We need 200,000 top covers a year for a folding quadcopter, each closing the body and holding four arms upright and in position. From the centre plane (x), a cross datum (y, rearward) and the ground (z), in mm, the arms end in 4 mm hollow trunnions at (±23, −34), z 35.5 to 38, and (±23, 26.5), z 10.3 to 12.8; each pushes sideways with up to 42 N and passes two 0.8 mm leads up its middle. Each arm's barrel has notches, floor 4.5 mm from its axis, at z 26.8 to 29.3 in front and 7.8 to 10.3 behind, that face the centre plane when it is open or folded and must be gripped there; the lower shell's screws, 1.7 mm, arrive at (±22, −57) and (±22.3, −44.5), z 31.5, and (±21.8, 35), z 8.5, a 5 mm button rises at y 19, and the battery's latch hooks behind the rear wall above z 13.35. The lower shell's rim meets the cover at z 28 ahead of y −21 and at z 10.5 behind y −16. The front arms, 10 mm wide, swing through its sides from 85° back to 20° forward of square, where the cover must stop them. A nose trim is cemented to its front end, at y −78 on the centre plane, and an infrared emitter and a receiver in 5.2 mm sleeves reach in from the trim at x ±20.8, z 41.3.

Two jobs set the inside of this cover: carrying the trunnions and clicking the arms into place. Both can be moulded in, so it is a single ABS part with 1.1 mm walls and everything hanging from the roof along the draw.

Each socket is bored about 4.2 mm and webbed against the 42 N. A slot in its side widens toward the mouth, so the cover comes down astride the leads.

Beside each socket hangs a tongue 6.5 mm wide and 14 to 15 mm long, with a blunt wedge on its face. It is moulded 0.25 mm too far in, so it stays pressed in the notch and leaves no rattle. A ramp at its tip rides over the barrel as the body closes, whatever the arm's angle.

The screw bosses have blind pilots, so no screw shows on top. A collar with a 5.5 mm bore guides the button.

The part in CadQuery (millimetres):

```python
"""Upper shell."""

import math
import cadquery as cq

DRAFT = 0.7  # upright walls lean
LEAN = math.tan(math.radians(DRAFT))
WALL = 1.1
SEAM = 0.05
PLAY, HINGE_PLAY = 0.2, 0.12
LEAD_IN = 0.3
LARGE_PILOT = 1.35
LARGE_BOSS = 3.8
SHELL_SCREW = 6
SPINE = [(-90, 11.8, 30.7), (-78, 12, 36.3), (-66, 12.3, 39.2), (-50, 12.8, 41.1), (-30, 13.5, 42.1), (-10, 13.9, 42.1), (12, 14.3, 41.1), (34, 14.6, 39), (46, 14.7, 37.5)]
CROWN, BEVEL = 0.35, 3.8
WAIST, TAIL = 17.5, 40
TAIL_SLOPE = [(39.6, 26), (30, 47.5)]
FRONT_PART, REAR_PART = 28, 10.5  # heights of the seam between the shells
PART_STEP = (-21, -16)  # where the seam drops from the one to the other
SHOULDER = [(-88, 11.7, 32, 20.4, 44.4, 25.1, 35.5), (-74, 11.9, 36.5, 20.7, 45.8, 26.4, 37), (-59, 12.3, 39.3, 21, 46, 27.5, 37.5),
            (-44, 12.7, 40.6, 21.2, 45.2, 28, 37.5), (-30, 13.2, 41, 21.4, 43.3, 28, 37.1), (-16, 13.6, 39.5, 21.5, 40.4, 27.7, 36.5)]
SHOULDER_END = [(14, -16.8), (30, -31.5)]
TRAY = 25  # underside of the shoulders and the nose
HAUNCH, HAUNCH_R = [(13, 0.2), (28.5, 23.5), (28.5, 39), (13, 39.6)], 9.5
HAUNCH_TOP = [(11, 26), (19, 26), (20.8, 23.9), (26.8, 23.2), (30, 20.6)]
HAUNCH_SLIT = (17.7, 19.2, 16)  # from x, to x, top
NOSE_TOP = 33.2
TRIM_SEAM = [(-5, -78.6), (35.5, -77.9), (48.5, -73.2)]  # z and y of the seam over the spine
SEAM_HALF, SEAM_SWEEP = 11, 0.2
EYE_X = 20.8
EYE_Z = 41.3
SHELL_SCREWS = [(22, -57, 31.5), (22.3, -44.5, 31.5), (21.8, 35, 8.5)]  # x, y, height of the bosses' joint
FRONT = dict(x=23, y=-34, z=26.5, open=-20, folded=85, leads=115, tongue=2, root=14.2, cam=2.8, webs=((55, 8), (-94, 9.4)))
REAR = dict(x=23, y=26.5, z=1.3, leads=240, tongue=2.25, root=21.5, cam=9, webs=((0, 8), (98, 7.5)))
ARM_W = 10
ROOT_H = 9
TRUNNION_D = 4
SOCKET_D = 6.2
DETENT_DEPTH, DETENT_PRELOAD, DETENT_NOSE, DETENT_W, DETENT_GRIP = 0.42, 0.25, 1, 6.5, 2.5
DETENT_RAMP, DETENT_RIB = (0.85, 1.2), 3.4  # depth and height of the lead-in at the tongue's tip, and the width of the rib at its root
BUTTON_Y = 19
BUTTON_D = 5
BUTTON_SEAT = 37.5
PACK_W = 30
PACK_H = 12
PACK_Z = WALL + SEAM
STRAP_Z = PACK_Z + PACK_H + PLAY
TAIL_FOOT = TAIL + REAR_PART * LEAN


def stack(*rings):
    """A solid with flat faces through rings of corners."""
    outlines = [rings[0], rings[-1]]
    for a, b in zip(rings, rings[1:]):
        outlines += [[a[k - 1], a[k], b[k], b[k - 1]] for k in range(len(a))]
    faces = [cq.Face.makeFromWires(cq.Wire.makePolygon(outline, close=True)) for outline in outlines]
    return cq.Workplane(obj=cq.Solid.makeSolid(cq.Shell.makeShell(faces)))


def inset(points, by):
    """A polygon with each side moved inward."""
    turn = math.copysign(1, sum(a[0] * b[1] - b[0] * a[1] for a, b in zip(points, points[1:] + points[:1])))
    normals = [cq.Vector(a[1] - b[1], b[0] - a[0]).normalized() * turn for a, b in zip(points, points[1:] + points[:1])]
    moved = [cq.Vector(*p) + (m + n) * (by / (1 + m.dot(n))) for p, m, n in zip(points, normals[-1:] + normals, normals)]
    return [(p.x, p.y) for p in moved]


def ring(points, z):
    return [(x, y, z) for x, y in points]


def prism(points, z0, z1, lean=LEAN):
    """The polygon at z0, narrowing toward z1."""
    return stack(ring(points, z0), ring(inset(points, abs(z1 - z0) * lean), z1))


def oblong(x0, x1, y0, y1):
    return [(x0, y0), (x1, y0), (x1, y1), (x0, y1)]


def slab(x0, x1, y0, y1, z0, z1, lean=LEAN):
    return prism(oblong(x0, x1, y0, y1), z0, z1, lean)


def peg(x, y, d, z0, z1):
    """A round of diameter d at z0, narrowing toward z1."""
    plane, height = cq.Plane((x, y, z0), (1, 0, 0), (0, 0, z1 - z0)), abs(z1 - z0)
    return cq.Workplane(obj=cq.Solid.makeCone(d / 2, d / 2 - height * LEAN, height).moved(cq.Location(plane)))


def along_x(profile, half=60):
    return cq.Workplane("YZ").polyline(profile).close().extrude(half, both=True)


def along_y(profile, y0, y1):
    return cq.Workplane("XZ", origin=(0, y0, 0)).polyline(profile).close().extrude(y0 - y1)


def mirrored(half):
    """A whole outline from its half at +x."""
    return half + [(-p[0], *p[1:]) for p in half[::-1]]


def both(*parts):
    """The parts at +x and their mirror images."""
    solids = [s for part in parts for s in part.solids().vals()]
    return cq.Workplane().newObject(solids + [s.mirror("YZ") for s in solids])


def polar(radius, angle):
    return radius * math.cos(math.radians(angle)), radius * math.sin(math.radians(angle))


def turned(points, angle, x=0, y=0):
    c, s = polar(1, angle)
    return [(x + c * u - s * v, y + s * u + c * v) for u, v in points]


def flank(z):
    """Half width of the waist, which leans in from the seam both ways."""
    return WAIST - abs(z - REAR_PART) * LEAN


def hull(wall):
    sections = []
    for y, half, z in SPINE:
        drop = wall * (1.1 if y < -70 else 1)
        edge, knee, foot = (half - 0.45 * wall, z - drop), (flank(z - BEVEL) - wall, z - BEVEL - 0.35 * wall), (WAIST + 7 * LEAN - wall, REAR_PART - 7)
        sections.append(
            cq.Workplane("XZ", origin=(0, y, 0))
            .moveTo(-edge[0], edge[1])
            .threePointArc((0, z + CROWN - drop), edge)
            .lineTo(*knee)
            .lineTo(*foot)
            .lineTo(-foot[0], foot[1])
            .lineTo(-knee[0], knee[1])
            .close()
            .val()
        )
    side = inset([(-100, 0), (TAIL_FOOT, 0), *TAIL_SLOPE, (-100, TAIL_SLOPE[-1][1])], wall)
    return cq.Workplane(obj=cq.Solid.makeLoft(sections)).intersect(along_x(side))


def shoulder_plan(wall):
    (x0, y0), (x1, y1) = SHOULDER_END
    return inset([(5, y0), (x0, y0), (x1, y1), (x1 + 5, y1), (x1 + 5, -95), (5, -95)], wall)


def shoulder(wall):
    sections = []
    for y, xv, zv, xc, zc, half, zs in SHOULDER:
        valley, crest = cq.Vector(xv + 0.3 * wall, zv - 1.6 * wall), cq.Vector(xc + 0.15 * wall, zc - 1.05 * wall)
        side, foot = cq.Vector(half - (zs - FRONT_PART) * 2 * LEAN - wall, zs), cq.Vector(half + 2 * LEAN * 4 - wall, FRONT_PART - 4)
        rise, fall = crest - valley, side - crest
        sections.append(
            cq.Workplane("XZ", origin=(0, y, 0))
            .bezier([valley, valley + cq.Vector(0.4 * rise.x, 0.35 * rise.y), crest - cq.Vector(0.5 * rise.x, 0), crest])
            .bezier([crest, crest + cq.Vector(0.65 * fall.x, 0), side + (side - foot).normalized() * (-0.6 * fall.y), side])
            .lineTo(foot.x, foot.y)
            .lineTo(xv - 1, foot.y)
            .close()
            .val()
        )
    return cq.Workplane(obj=cq.Solid.makeLoft(sections)).intersect(prism(shoulder_plan(wall), 20, 50, 2 * LEAN))


def behind_seam(back):
    """All that lies behind the trim's seam."""
    return stack(*[ring(mirrored([(SEAM_HALF, y + back), (40, y + back + SEAM_SWEEP * (40 - SEAM_HALF)), (40, 60)]), z) for z, y in TRIM_SEAM])


def haunch(wall):
    """A rear shoulder, rounded at its outer rear corner."""
    z0, z1 = REAR_PART - 4, 33
    top = [(x - 0.45 * wall, z - 1.1 * wall) for x, z in HAUNCH_TOP]
    return (
        prism(inset(HAUNCH, wall - 8 * LEAN), z0, z1, 2 * LEAN)
        .edges(cq.selectors.NearestToPointSelector((*HAUNCH[2], (z0 + z1) / 2)))
        .fillet(HAUNCH_R - wall)
        .intersect(along_y([*top, (top[-1][0], 0), (top[0][0], 0)], -10, 50))
    )


def upper_skin(wall):
    return hull(wall).union(both(shoulder(wall))).intersect(behind_seam(1.08 * wall)).union(both(haunch(wall)))


def arm_sweep(arm, z0, z1):
    """The wedge that an arm's root sweeps between its stops, narrowing from z0 to z1."""
    middle, spread = (arm["open"] + arm["folded"]) / 2, abs(arm["folded"] - arm["open"]) / 2
    apex = -(ARM_W / 2 + 0.02) / polar(1, spread)[1]
    wedge = [(apex, 0), *[(apex + polar(30, angle)[0], polar(30, angle)[1]) for angle in (-spread, 0, spread)]]
    return prism(inset(turned(wedge, middle, arm["x"], arm["y"]), -abs(z0 - arm["z"]) * LEAN), z0, z1)


def under_seam():
    """All that lies under the seam between the shells."""
    (y0, y1), far = PART_STEP, 120
    return along_x([(-far, FRONT_PART), (y0, FRONT_PART), (y0 + 0.4, TRAY - 2), (y1, REAR_PART), (far, REAR_PART), (far, -40), (-far, -40)], far)


def upper_parting():
    """All that lies under the upper shell's rim and in its notches."""
    x0, x1, z = HAUNCH_SLIT
    slot = slab(WAIST + 0.3, 45, FRONT["y"] - 4, -12, 20, FRONT["z"] + ROOT_H + PLAY)
    sweep = arm_sweep(FRONT, 20, FRONT["z"] + ROOT_H + PLAY).intersect(slab(WAIST + 3, 50, -60, -30, 10, 50, 0))
    eye = [(EYE_X + u, EYE_Z + v) for u, v in mirrored([(2.95, -15), (2.75, 1.2), (1.2, 2.75)])]
    return (
        under_seam()
        .union(both(slot, sweep, along_y(eye, -85, -70), slab(x0, x1, 4, 12, 5, z)))
        .union(slab(-25, 25, -90, -72, 20, NOSE_TOP + 0.6))
        .union(slab(-PACK_W / 2 - 0.4, PACK_W / 2 + 0.4, TAIL - 4, TAIL + 20, 5, STRAP_Z))
    )


def notch_floor(arm):
    return ARM_W / 2 - arm["cam"] * LEAN - DETENT_DEPTH


def detent_section(arm):
    """The tongue beside an arm's barrel: a blunt wedge that drops into the barrel's notches. It is drawn as moulded, so the notch's floor holds it bent by the preload."""
    nose = notch_floor(arm) - DETENT_PRELOAD
    half = [(nose, DETENT_NOSE / 2), (nose + 0.62, DETENT_NOSE / 2 + 0.62), (nose + 0.66, DETENT_W / 2), (nose + arm["tongue"], DETENT_W / 2)]
    return [(arm["x"] - r, arm["y"] + v) for r, v in half + [(r, -v) for r, v in half[::-1]]]


def detent_tongue(arm, top):
    """A ramp at its tip rides over the barrel's edge as the shells close, whatever the arm's angle."""
    tip, (depth, height) = arm["z"] + arm["cam"] - DETENT_GRIP, DETENT_RAMP
    nose = arm["x"] - notch_floor(arm) + DETENT_PRELOAD
    ramp = [(nose - 1.5 * depth, tip - height / 2), (nose + depth, tip - height / 2), (nose + depth, tip + 2 * height)]
    return hanging(detent_section(arm), tip, top).cut(along_y(ramp, arm["y"] - DETENT_W, arm["y"] + DETENT_W))


def hanging(points, z, top=50):
    """A rib under the roof, with its tip at z."""
    return stack(ring(points, z), ring(inset(points, -(top - z) * LEAN * 0.8), top))


def hanging_boss(x, y, d, z, top=50):
    return peg(x, y, d + 2 * (top - z) * LEAN, top, z)


def lead_in(x, y, d, z, depth=LEAD_IN):
    """The chamfer at the mouth z of a bore that runs up."""
    return cq.Workplane(obj=cq.Solid.makeCone(d / 2 + depth + 0.1, d / 2 - 0.1, depth + 0.2, cq.Vector(x, y, z - 0.1)))


inside = cq.Workplane()
for arm in (FRONT, REAR):
    seat = arm["z"] + ROOT_H + PLAY
    roof, bore = (50, 5.5) if arm is FRONT else (27, 11)
    fit = TRUNNION_D + HINGE_PLAY + 0.08
    socket = (
        hanging_boss(arm["x"], arm["y"], SOCKET_D, seat, roof)
        .cut(peg(arm["x"], arm["y"], fit, seat - 1, seat + bore))
        .cut(lead_in(arm["x"], arm["y"], fit, seat))
    )
    # The leads' slot flares toward its mouth, and comes down astride them
    socket = socket.cut(stack(*[ring(turned(oblong(0, 6, -half, half), arm["leads"], arm["x"], arm["y"]), z) for half, z in ((1.6, seat - 1), (1.1, seat + 5.4))]))
    # A rib ties the tongue's root to the socket
    tie = oblong(arm["x"] - notch_floor(arm) - 1, arm["x"] - fit / 2 - 0.3, arm["y"] - DETENT_RIB / 2, arm["y"] + DETENT_RIB / 2)
    inside = inside.union(both(socket, detent_tongue(arm, roof + 4 * (arm is REAR)), hanging(tie, arm["z"] + arm["root"], roof)))
    webs = [hanging(turned(oblong(SOCKET_D / 2 - 0.6, reach, -0.55, 0.55), angle, arm["x"], arm["y"]), seat + 0.3, roof) for angle, reach in arm["webs"]]
    inside = inside.union(both(*webs))
for x, y, z in SHELL_SCREWS:
    inside = inside.union(both(hanging_boss(x, y, LARGE_BOSS, z, 50 if y < 0 else 27)))
x, y, z = SHELL_SCREWS[-1]
inside = (
    inside.union(both(hanging(turned(oblong(0, 5, -1.3, 1.3), 47, x, y), REAR_PART + 0.3, 27)))
    .union(hanging_boss(0, BUTTON_Y, BUTTON_D + 2.8, BUTTON_SEAT))
    .intersect(upper_skin(WALL / 2))
)

shell = upper_skin(0).cut(upper_skin(WALL)).cut(upper_parting()).union(inside)
for x, y, z in SHELL_SCREWS:
    shell = shell.cut(both(peg(x, y, LARGE_PILOT + 0.06, z - 1, z + SHELL_SCREW - 0.2)))
bore = BUTTON_D + 2 * PLAY + 0.1
shell = shell.cut(peg(0, BUTTON_Y, bore, BUTTON_SEAT - 1, 48)).cut(lead_in(0, BUTTON_Y, bore, BUTTON_SEAT, 2 * LEAD_IN))

result = shell
```
